The whole instrument stands on this part and is lifted by it; 1,500 a year. x from the centre plane, y back from the cabinet's front, z up from the bench.

- A steel box stands on it at z 20: M3 screws from below at x ±150, y 90, 205, 320, and at x ±80, y 55.5, 344.
- Feet: M4 at x ±133, y 50 and 365.
- Two people lift 21.3 kg with bare fingers under its long edges, y 155 to 295.
- Computer: four M3 points, 92 x 64, centred x 65, y 427.
- Facing the rear at y 469: computer ports 56 x 17 (x 65, z 36), mains inlet body 27 x 47 (x -75, z 62; M3 screws 20 mm to each side), 80 mm fan on 71.5 mm hole pitch (x 0, z 140).
- Rear cover: M4 at x ±120, z 34 and 194; the upper pair passes through.
- Flat cable with plugs up to 22 x 8 at x 100, y 140 and 376; its clip sits on an M4 stud at x 87, y 165.

Mains is present, so it needs earthing points.

One sheet can be both floor and rear panel, so that is the layout: 2 mm DC01, laser-cut, with a single bend at the rear. The floor is 310 mm wide. The upright flange is 260 mm wide and rises to z 205, with openings for fan, inlet and ports. The floor and the panel that holds the mains inlet are then one piece of metal for the earth.

Lifting puts 21.3 x 9.81 / 2 = 104 N on each long edge. The box is screwed down at x ±150, almost over the fingers, so the edge hardly bends. Its lower corner is broken 0.5 mm along the 140 mm that hands grip, and so is the rim of the port window.

Clinch nuts take the feet, fan, inlet and lower cover screws, because their far sides can't be reached later. Holes for four earth studs lie near the rear; a fifth, further forward, takes the stud of the cable's clip. Two 24 x 10 mm windows let the flat cable through with its plugs on. Reliefs end the bend cleanly.

CAD program (FreeCAD, mm):

```python
"""Chassis floor. The cut edges that fingers meet are broken: in both handholds, and round the ports."""

import FreeCAD as App
import Part
from FreeCAD import Vector

FLANGE_BACK = 42.5
SPACER_L = 110
FEET_X = 133
FEET_Y = (50, 365)
HANDHOLD = (90, 140)
HANDHOLD_AT = (170, 225)
SHEET = 2
BEND = 2
RELIEF = 2
EDGE_BREAK = 0.5
FLOOR_Z, FRONT_Y, REAR_Y = 20, FLANGE_BACK + SHEET, 355
CHASSIS_X = 155
SEAM_X = 150
TAB_SCREW_X = 80
TAB_SCREW = 11
PANEL_Y = REAR_Y + SHEET + SPACER_L
PANEL_X = 130
PANEL_TOP = 205
FLOOR_FRONT = FRONT_Y - 1.5
SEAM_BORE = 3.8
PCB = 1.6
STANDOFF = 8
STANDOFF_D = 4.2
COMPUTER_AT = (65, 427)
COMPUTER_HOLES = [(x, y) for x in (-46, 46) for y in (-32, 32)]
PORTS = (56, 17)
FAN, FAN_Z, FAN_HOLES = (80, 80, 25), 140, 71.5
INLET_AT = (-75, 62)
INLET_BODY = (27, 47, 25)
INLET_HOLES = ((-20, 0), (20, 0))
EARTH_AT = ((-35, 420), (-45, 385), (80, 374), (15, 378))  # a stud each for the leads of inlet, supply, drawer and bulkhead
RIBBON_X = 100
RIBBON_WINDOW = (24, 10)
WINDOWS_Y = (376, 140)
CLAMP_Y = 165
CLAMP_REACH = 13


def both(*points):
    return [(side * u, v) for side in (1, -1) for u, v in points]


def square(pitch, v=0):
    return both((pitch / 2, v - pitch / 2), (pitch / 2, v + pitch / 2))


def shifted(points, at):
    return [(at[0] + u, at[1] + v) for u, v in points]


FLOOR_SCREWS = both((SEAM_X, 90), (SEAM_X, 205), (SEAM_X, 320))
TAB_SCREWS = both((TAB_SCREW_X, FRONT_Y + TAB_SCREW), (TAB_SCREW_X, REAR_Y - TAB_SCREW))
COVER_SCREWS = both((120, 34), (120, 194), (120, 300))  # into the rear panel, through it into a spacer, and into a spacer
FEET = both(*((FEET_X, y) for y in FEET_Y))
FAN_SCREWS = square(FAN_HOLES, FAN_Z)
INLET_SCREWS = shifted(INLET_HOLES, INLET_AT)
COMPUTER_POSTS = shifted(COMPUTER_HOLES, COMPUTER_AT)
FLOOR_GROMMETS = [(RIBBON_X, y) for y in WINDOWS_Y]
FLOOR_STUDS = [*EARTH_AT, (RIBBON_X - CLAMP_REACH, CLAMP_Y)]
CLINCH = {3: 4.2, 4: 5.4}
PORTS_AT = (COMPUTER_AT[0], FLOOR_Z - SHEET + STANDOFF + PCB + PORTS[1] / 2)


def edges_at(shape, *centres):
    """The edges of the shape whose middles are at the given points."""
    return [e for e in shape.Edges if any((e.CenterOfMass - Vector(*c)).Length < 0.01 for c in centres)]


def floor_holes(points, d):
    """Cylinders through the floor at (x, y)."""
    return [Part.makeCylinder(d / 2, SHEET + 2, Vector(x, y, FLOOR_Z - SHEET - 1)) for x, y in points]


def panel_holes(points, d):
    """Cylinders through the rear panel at (x, z)."""
    return [Part.makeCylinder(d / 2, SHEET + 2, Vector(x, PANEL_Y - 1, z), Vector(0, 1, 0)) for x, z in points]


def floor_window(size, radius, at):
    """Rounded block through the floor, centred at (x, y)."""
    corner = Vector(at[0] - size[0] / 2, at[1] - size[1] / 2, FLOOR_Z - SHEET - 1)
    box = Part.makeBox(size[0], size[1], SHEET + 2, corner)
    return box.makeFillet(radius, [e for e in box.Edges if e.BoundBox.ZLength > 1 and e.BoundBox.XLength < 1 and e.BoundBox.YLength < 1])


def panel_window(size, radius, grow, at):
    """Rounded block through the rear panel, centred at (x, z)."""
    width, height = size[0] + 2 * grow, size[1] + 2 * grow
    box = Part.makeBox(width, SHEET + 2, height, Vector(at[0] - width / 2, PANEL_Y - 1, at[1] - height / 2))
    return box.makeFillet(radius, [e for e in box.Edges if e.BoundBox.YLength > 1 and e.BoundBox.XLength < 1 and e.BoundBox.ZLength < 1])


def bent_floor():
    """Chassis floor; its rear flange is the panel for inlet, fan and ports."""
    under, rear = FLOOR_Z - SHEET, PANEL_Y + SHEET
    mid = under + SHEET / 2
    bend_y = rear - SHEET - BEND - RELIEF

    half = [(CHASSIS_X, FLOOR_FRONT), (CHASSIS_X, 415), (PANEL_X + RELIEF, rear - 8), (PANEL_X + RELIEF, bend_y)]
    points = [Vector(x, y, under) for x, y in half + [(-x, y) for x, y in half[::-1]]]
    plate = Part.Face(Part.makePolygon(points + points[:1])).extrude(Vector(0, 0, SHEET))
    plate = plate.makeFillet(4, edges_at(plate, (CHASSIS_X, FLOOR_FRONT, mid), (-CHASSIS_X, FLOOR_FRONT, mid)))
    plate = plate.makeFillet(10, edges_at(plate, (CHASSIS_X, 415, mid), (-CHASSIS_X, 415, mid)))

    profile = [(bend_y, under), (rear, under), (rear, PANEL_TOP), (PANEL_Y, PANEL_TOP), (PANEL_Y, FLOOR_Z), (bend_y, FLOOR_Z)]
    points = [Vector(-PANEL_X, y, z) for y, z in profile]
    leg = Part.Face(Part.makePolygon(points + points[:1])).extrude(Vector(2 * PANEL_X, 0, 0))
    leg = leg.makeFillet(BEND + SHEET, edges_at(leg, (0, rear, under)))
    leg = leg.makeFillet(BEND, edges_at(leg, (0, PANEL_Y, FLOOR_Z)))

    openings = [panel_window(INLET_BODY, 1, 0.3, INLET_AT), panel_window(PORTS, 1, 0.5, PORTS_AT)]
    openings += panel_holes([(0, FAN_Z)], FAN[0] - 4)
    openings += floor_holes(FLOOR_SCREWS + TAB_SCREWS, SEAM_BORE) + panel_holes(COVER_SCREWS[1::3], 4.8)
    openings += panel_holes(INLET_SCREWS, CLINCH[3])
    openings += floor_holes(FEET, CLINCH[4]) + panel_holes(COVER_SCREWS[::3] + FAN_SCREWS, CLINCH[4])
    openings += floor_holes(COMPUTER_POSTS, STANDOFF_D) + floor_holes(FLOOR_STUDS, 4)
    openings += [floor_window(RIBBON_WINDOW, 2, at) for at in FLOOR_GROMMETS]
    return plate.fuse(leg).removeSplitter().cut(openings)


start = Vector(CHASSIS_X, HANDHOLD_AT[1] - HANDHOLD[1] / 2, FLOOR_Z - SHEET)
corners = [start, start + Vector(-EDGE_BREAK, 0, 0), start + Vector(0, 0, EDGE_BREAK), start]
edge = Part.Face(Part.makePolygon(corners)).extrude(Vector(0, HANDHOLD[1], 0))

floor = bent_floor().cut([edge, edge.mirror(Vector(0, 0, 0), Vector(1, 0, 0))])
port_edges = [
    e for e in floor.Edges
    if abs(e.CenterOfMass.y - PANEL_Y - SHEET) < 0.01
    and abs(e.CenterOfMass.x - PORTS_AT[0]) < PORTS[0] / 2 + 1
    and abs(e.CenterOfMass.z - PORTS_AT[1]) < PORTS[1] / 2 + 1
]

result = floor.makeChamfer(EDGE_BREAK, port_edges)
Part.show(result)
```
